- Job: carries the touch display of a laboratory balance in front of its housing, and covers the chassis there.
- Datum: centreline; distances forward from the housing's front edge; heights from the housing's lower edge.
- Chassis towers with 3.4 mm holes through 2.5 mm tops: x ±80, 34 forward, 11.5 high; and x ±80, 74 forward, 2.5 high.
- The chassis rim inside is 4 high, 188 wide at the front and reaches 91 forward; up to 15 forward it is 228 wide.
- Display: flat back, 13.0 high at 74 forward, rising 13° rearward. Its M3 threads are at x ±60, 35 and 72 forward. Its cable comes through at x -32, 37 forward.
- Housing: 234 wide, 30 high at its edge, 2.5 thick. A 2 mm foam strip must close the joint against drafts and drips.
- Load: 20 N down on the display's edge, 145 forward.
- Wiped with water and ethanol; 3,000 a year.

A shell that follows the base's outline and is cut off along the display's back plane does both jobs in one moulding. PBT-GF30 is stiff and stands the wiping.

The walls are 2.5 mm, with 1° of draft and inside corners rounded by half a wall. Four bosses stand on the chassis towers and take thread-forming screws from below, 7 mm deep. The 20 N acts 71 mm ahead of the front pair, so each rear screw holds 20 × 71 / 40 / 2 = 18 N.

The top has 4.3 mm holes for the display's M3 screws and a 16 mm hole for the cable. At the rear a tongue 1.6 mm thick reaches 6 mm under the housing at the foot of the sides and 4.6 mm at the top, 1.5 mm below its inner face, which squeezes the 2 mm foam by a quarter. The visible seam is 0.6 mm wide at the lower edge and 1.2 mm at the top. The side walls' edges lean 3° under the tongue, where the mould halves shut on each other.

CAD program (CadQuery, mm):

```python
"""Stand. y runs rearward and is -101 at the housing's front edge; z is 11 at the housing's lower edge."""

from math import radians, tan
import cadquery as cq

EDGE_R = 1.2  # the edges of housing and stand; their inside corners take the same, half a wall
SHUT = 3  # the edges of a moulding's openings lean so far, as the mould's halves shut on each other there


def pair(x, *rest):
    return [(x, *rest), (-x, *rest)]


BASE_W, BASE_REAR, SEAM_Y, SEAM, SKIRT_Z, WALL = 234, 148, -101, 0.4, 11, 2.5
CROWN = [(-105, 40.5), (10, 52.5), (150, 59.5)]  # the arc of the base's top
SHOULDER_Y, NOSE_W, NOSE_Y = -119, 194, -195  # the stand
LAP_FRONT = -104.5
LAP_REAR = -94.8
LAP_GAP = 1.5
LAP_T = 1.6
LEDGE_Z = 61.9
LIP_Z = 80
RIM_Z = 15
STAND_TOWERS = [*pair(80, -135, 22.5), *pair(80, -175, 13.5)]
PILOT, CORE_DRAFT = 2.25, 0.55  # cored holes for thread-forming screws 2.9
DISPLAY = cq.Location((0, -179.5, 43.5), (1, 0, 0), 13)
TUB_H = 20
SHELL_SCREWS, SHELL_CABLE = [*pair(60, 40), *pair(60, 2)], (-32, 38)
LAP_Z = RIM_Z + 0.5


def post(x, y, d, z0, z1, draft):
    """A round boss or hole, d across at z1 and widening toward z0."""
    length = abs(z1 - z0)
    cone = cq.Solid.makeCone(
        d / 2 + length * tan(radians(draft)), d / 2, length, cq.Vector(x, y, z0), cq.Vector(0, 0, z1 - z0)
    )
    return cq.Workplane(obj=cone)


def skirt(inset):
    side, nose = BASE_W / 2 - inset, NOSE_W / 2 - inset
    front, shoulder = NOSE_Y + inset, SHOULDER_Y + inset
    nose_r, inner_r, side_r = 10 - inset, 13 + inset, max(5 - inset, 1.5)
    return (
        cq.Workplane(origin=(0, 0, SKIRT_Z))
        .moveTo(-side, BASE_REAR)
        .lineTo(-side, shoulder + side_r)
        .tangentArcPoint((side_r, -side_r))
        .lineTo(-nose - inner_r, shoulder)
        .tangentArcPoint((inner_r, -inner_r))
        .lineTo(-nose, front + nose_r)
        .tangentArcPoint((nose_r, -nose_r))
        .lineTo(nose - nose_r, front)
        .tangentArcPoint((nose_r, nose_r))
        .lineTo(nose, shoulder - inner_r)
        .tangentArcPoint((inner_r, inner_r))
        .lineTo(side - side_r, shoulder)
        .tangentArcPoint((side_r, side_r))
        .lineTo(side, BASE_REAR)
        .close()
        .extrude(LEDGE_Z - SKIRT_Z, taper=1)
    )


def housing_body(inset):
    """The housing's side walls and crown."""
    (y0, z0), (y1, z1), (y2, z2) = [(y, z - inset) for y, z in CROWN]
    crown = (
        cq.Workplane("YZ")
        .moveTo(y0, z0)
        .threePointArc((y1, z1), (y2, z2))
        .lineTo(y2, 0)
        .lineTo(y0, 0)
        .close()
        .extrude(BASE_W, both=True)
    )
    return (
        cq.Workplane(origin=(0, 0, SKIRT_Z))
        .rect(BASE_W - 2 * inset, 2 * BASE_REAR)
        .extrude(LEDGE_Z - SKIRT_Z, taper=1)
        .intersect(crown)
        .faces(">Z")
        .edges("<X or >X")
        .fillet(EDGE_R)
    )


def stand_body(inset):
    above = (
        cq.Workplane(cq.Plane(DISPLAY * cq.Location((0, 0, -TUB_H - inset))))
        .rect(2 * BASE_W, 2 * BASE_W)
        .extrude(LIP_Z)
    )
    behind = cq.Workplane(origin=(0, SEAM_Y + 1, 0)).box(
        2 * BASE_W, 2 * BASE_REAR, LIP_Z, centered=(True, False, False)
    )
    return skirt(inset).cut(above).cut(behind).faces(">Z").edges("not >Y").fillet(EDGE_R)


def lap(inset):
    """The housing's shape, so far in, where the stand reaches under it."""
    piece = (
        cq.Workplane("YZ")
        .polyline([
            (LAP_FRONT + 0.3, LAP_Z),
            (LAP_REAR, LAP_Z),
            (LAP_REAR - (45 - LAP_Z) * tan(radians(SHUT)), 45),
            (LAP_FRONT, 45),
        ])
        .close()
        .extrude(BASE_W, both=True)
    )
    return piece.intersect(housing_body(inset)) if inset else piece


def stand_room():
    half = BASE_W / 2 - WALL + 0.3
    # the side walls' edges lean under the lap
    opening = (
        cq.Workplane(origin=(0, (LAP_FRONT + LAP_REAR + 1) / 2, SKIRT_Z))
        .rect(2 * half, LAP_REAR + 1 - LAP_FRONT)
        .extrude(LAP_Z - SKIRT_Z, taper=SHUT)
    )
    return stand_body(WALL).cut(lap(0)).union(lap(WALL + LAP_GAP + LAP_T)).union(opening)


def make_stand():
    room = stand_room()
    for x, y, z in STAND_TOWERS:
        room = room.cut(post(x, y, 6, CROWN[0][1], z, 0.6))

    seam = (
        cq.Workplane("YZ")
        .polyline([(SEAM_Y - SEAM, 0), (SEAM_Y - SEAM - 0.6, 60), (0, 60), (0, 0)])
        .close()
        .extrude(BASE_W, both=True)
    )
    stand = stand_body(0).cut(seam).union(lap(WALL + LAP_GAP)).cut(room)

    for x, y, z in STAND_TOWERS:
        stand = stand.cut(post(x, y, PILOT, z, z + 8, CORE_DRAFT))
    for p, d in [*[(p, 4.2) for p in SHELL_SCREWS], (SHELL_CABLE, 16)]:
        x, y, z = (DISPLAY * cq.Location((*p, -TUB_H - WALL / 2))).toTuple()[0]
        stand = stand.cut(post(x, y, d, z + 4, z - 4, 1))
    return stand


result = make_stand()
```
